A small scanning radar stands upright on a drone's nose and needs a pedestal. Heights are in mm above the nose deck, and everything is centred on the scanner's upright axis.

- The deck has four M3 threads on a 48 radius, at 45 degrees to the aircraft's centre line, and a 26 cable hole in the middle.
- The scanner weighs 0.23 kg and turns at 900 rpm. Its flange is 58 across, sits at height 79, and has two 3.2 holes 48 apart, across the aircraft. Its lead leaves downward at the centre.
- A radome, 76 outside and 72 inside, stands on the pedestal from height 75 and is bonded there.
- The nose hood is lowered over the pedestal afterwards. Its round opening is 87 across, and its rim slopes from height 26 in front to 70 behind.
- Rain, spray and strong sun reach the part.
- 30,000 a year.

The pedestal is a light, visible, weathered tube with a floor near its top. I mould it in ASA, which keeps its strength and colour in sunlight.

The wall is about 2.5 mm thick, and more below a step. It tapers from 88 mm across at the deck to 77 mm at height 75. The taper gives mould draft, stiffens the foot and lets the hood come down over it. Four 5 mm feet carry the M3 screws.

Above height 75 the wall steps in to a spigot 71.9 mm across, which centres the 72 mm radome for bonding. The spigot ends in a 2.5 mm plate at height 79 for the scanner, with an 18 mm hole for its lead. Two bosses under the plate give the 2.9 mm tapping screws more depth.

Below the hood's sloping rim the outside steps out by 1.2 mm, which narrows the gap to the hood. The step follows the same slope. Two shallow finger recesses lie above it. They are deepest at their lower ends, at height 42, where they leave 1.3 mm of wall.

The model, in FreeCAD:

```python
"""Radar base. Its skirt steps out under the hood's slanting collar; two shallow finger recesses lie above the step."""

import math
import FreeCAD as App
import Part
from FreeCAD import Vector

CLEARANCE = {3: 3.4, 4: 4.5, 5: 5.5, 6: 6.6}
PILOT = {2.9: 2.3, 3.5: 2.8}
FRAME_Z = 480
FRAME_TOP = 38
SHELL_WALL = 2
DECK_T = 3
DECK_Z = FRAME_Z + FRAME_TOP
RADAR_Y = -460
RADAR_D = 76
RADAR_SEAM = 596
RADAR_SCREW_R = 48
RADAR_FOOT = 5
SCANNER_SCREW = 24
X, Z = Vector(1, 0, 0), Vector(0, 0, 1)


def tan(angle):
    return math.tan(math.radians(angle))


def around(count, start=0, radius=0):
    return [App.Placement(Vector(0, 0, 0), App.Rotation(Z, start + 360 * k / count))
            * App.Placement(Vector(radius, 0, 0), App.Rotation()) for k in range(count)]


def oblong(x0, x1, y0, y1, r=0):
    return [(x0, y0, r), (x1, y0, r), (x1, y1, r), (x0, y1, r)]


def corner(before, point, after, r):
    """Start, middle and end of the arc that rounds a corner."""
    if not r:
        return [point]
    a, b = (before - point).normalize(), (after - point).normalize()
    half = a.getAngle(b) / 2
    return [point + a * (r / math.tan(half)),
            point + (a + b).normalize() * (r / math.sin(half) - r),
            point + b * (r / math.tan(half))]


def trace(points, z=0):
    """Lines through (x, y) or (x, y, corner radius)."""
    v = [Vector(p[0], p[1], z) for p in points]
    turns = [corner(v[k - 1], v[k], v[(k + 1) % len(v)], (*p, 0)[2]) for k, p in enumerate(points)]
    edges = []
    for turn, following in zip(turns, turns[1:] + turns[:1]):
        if len(turn) == 3:
            edges.append(Part.Arc(*turn).toShape())
        edges.append(Part.LineSegment(turn[-1], following[0]).toShape())
    return Part.Wire(edges)


def inset(points, by):
    """A convex, counterclockwise outline moved inward."""
    v = [Vector(p[0], p[1], 0) for p in points]
    moved = []
    for k, p in enumerate(points):
        a, b = (v[k] - v[k - 1]).normalize(), (v[(k + 1) % len(v)] - v[k]).normalize()
        q = v[k] + Z.cross(a + b) * (by / (1 + a.dot(b)))
        r = (*p, 0)[2]
        moved.append((q.x, q.y, r and r - by))
    return moved


def prism(points, z0, z1, draft):
    """An outline drawn from z0 to z1, narrowing by its draft."""
    return Part.makeLoft([trace(points, z0), trace(inset(points, (z1 - z0) * tan(draft)), z1)], True, True)


def turned(points):
    """A round piece from its half section (radius, z)."""
    v = [Vector(x, 0, z) for x, z in points]
    return Part.Face(Part.makePolygon(v + v[:1])).revolve(Vector(0, 0, 0), Z, 360)


def placed(shape, places):
    return [shape.transformed(place.toMatrix()) for place in places]


DECK_TOP = DECK_Z + DECK_T
RADAR, RADAR_H = App.Placement(Vector(0, RADAR_Y, DECK_TOP), App.Rotation()), RADAR_SEAM - DECK_TOP
HOOD_COLLAR = App.Placement(Vector(0, -505, 546), App.Rotation(X, 27))

r, feet = RADAR_D / 2, around(4, 45, RADAR_SCREW_R)
screws = around(2, 0, SCANNER_SCREW)

skirt = turned([(r + 4, 0), (r + 6.2, 0), (r + 1.8, RADAR_H), (r - 0.4, RADAR_H)])
above = Part.makeBox(300, 300, 300, Vector(-150, -150, -SHELL_WALL - 0.5))
skirt = skirt.cut(above.transformed((RADAR.inverse() * HOOD_COLLAR).toMatrix()))

base = turned([(r + 2.5, 0), (r + 5, 0), (r + 0.6, RADAR_H), (r - 2.05, RADAR_H), (r - 2.15, RADAR_H + 4), (9, RADAR_H + 4), (9, RADAR_H + 1.5),
               (r - 4.5, RADAR_H + 1.5), (r - 4.3, RADAR_H - 2.5), (r - 1.8, RADAR_H - 2.5)])
base = base.fuse(skirt).removeSplitter()

recess = prism(oblong(r + 1.3, r + 6, -6, 6, 0.5), 42, 70, -0.75)
base = base.cut(placed(recess, around(4, 45)[2:]))

foot = prism([(-6.5, -5), (4, -4, 3), (4, 4, 3), (-6.5, 5)], 0, RADAR_FOOT, 2)
base = base.fuse(placed(foot, feet)).removeSplitter()
base = base.cut(placed(Part.makeCylinder(CLEARANCE[3] / 2, RADAR_FOOT + 1), feet))

boss = Part.makeCone(6.5 / 2, 6.5 / 2 - 6 * tan(1), 6, Vector(0, 0, RADAR_H + 2), Vector(0, 0, -1))
base = base.fuse(placed(boss, screws)).removeSplitter()
pilot = Part.makeCylinder(PILOT[2.9] / 2, 10, Vector(0, 0, RADAR_H - 5))
base = base.cut(placed(pilot, screws))

result = base.removeSplitter()
Part.show(result)
```
